Each leg of the feeder is a 100 mm square tube that needs a base to stand, level and anchor on. The leg is steel, and its upper end is closed.

The load isn't centred. At worst a leg brings 7 kN down, plus 400 N m that tips it rearward, since a table hangs behind it. The table reaches about 700 mm behind the leg's axis; nothing may stick out more than 120 mm in front of that axis.

The base rests on bought M16 levelling feet with 60 mm pads, set by nuts above and below. The site drills for M16 floor anchors from above, with the leg in place. The floor is uneven concrete, often oily. We need 180 a year, three for each machine.

A flat plate welded under the leg is enough: 12 mm S235, laser-cut to 220 × 470 mm with 25 mm corners. The leg's axis lies 118 mm forward of the plate's middle, so most of the length is behind it, where the table tips the load.

The four levelling feet stand at ±80 and ±200 mm, and their pads stay within the plate's sides. With 7 kN and 400 N m, the rear pair carries about 2.4 kN. It acts 268 mm from the leg's rear wall and bends the plate there at about 123 MPa.

Two more 17.5 mm holes on the middle line take the anchors. The nearer one is 108 mm behind the leg, which leaves room for the drill.

A 20 mm hole under the leg vents it during welding and drains it later. All edges of both faces, the holes' rims too, are broken by 0.3 mm for handling and paint.

The model, in FreeCAD:

```python
"""Foot."""

import FreeCAD as App
import Part
from FreeCAD import Vector


def both(*values):
    """Each value on both sides of the middle."""
    return sorted(side * value for value in values for side in (-1, 1))


def grid(us, vs):
    return [(u, v) for u in us for v in vs]


class Tube:
    """A cold-formed hollow section to EN 10219; its corners have a radius of twice the wall."""

    def __init__(self, w, h, wall):
        self.w, self.h, self.wall = w, h, wall


CLEAR = {3: 3.4, 4: 4.5, 5: 5.5, 6: 6.6, 8: 9, 10: 11, 12: 13.5, 16: 17.5}
EDGE_BREAK = 0.3
UPPER_TUBE = Tube(80, 140, 4)
LEG_TUBE = Tube(100, 100, 3)
TRACK_FLANGE_T, LEG_FLANGE_T = 10, 12
LEG_FRONT = UPPER_TUBE.w + TRACK_FLANGE_T + LEG_FLANGE_T
LEG_Y = LEG_FRONT + LEG_TUBE.h / 2
FOOT_W, FOOT_L, FOOT_T, FOOT_Y = 220, 470, 12, 270
FOOT_STUDS = grid(both(80), both(200))
FOOT_ANCHORS = [(0, 40), (0, 170)]  # holes for the site's M16 floor anchors


def drill(piece, spots, d, depth):
    return piece.cut([Part.makeCylinder(d / 2, depth, Vector(u, v, 0)) for u, v in spots])


piece = Part.makeBox(FOOT_W, FOOT_L, FOOT_T, Vector(-FOOT_W / 2, -FOOT_L / 2, 0))
corners = [e for e in piece.Edges if e.BoundBox.ZLength > FOOT_T / 2]
piece = piece.makeFillet(25, corners)
piece = drill(piece, FOOT_STUDS + FOOT_ANCHORS, CLEAR[16], FOOT_T)
piece = drill(piece, [(0, LEG_Y - FOOT_Y)], 20, FOOT_T)  # drains and vents the leg
rims = [e for e in piece.Edges if e.BoundBox.ZLength < FOOT_T / 2]
piece = piece.makeChamfer(EDGE_BREAK, rims)

result = piece
Part.show(result)
```
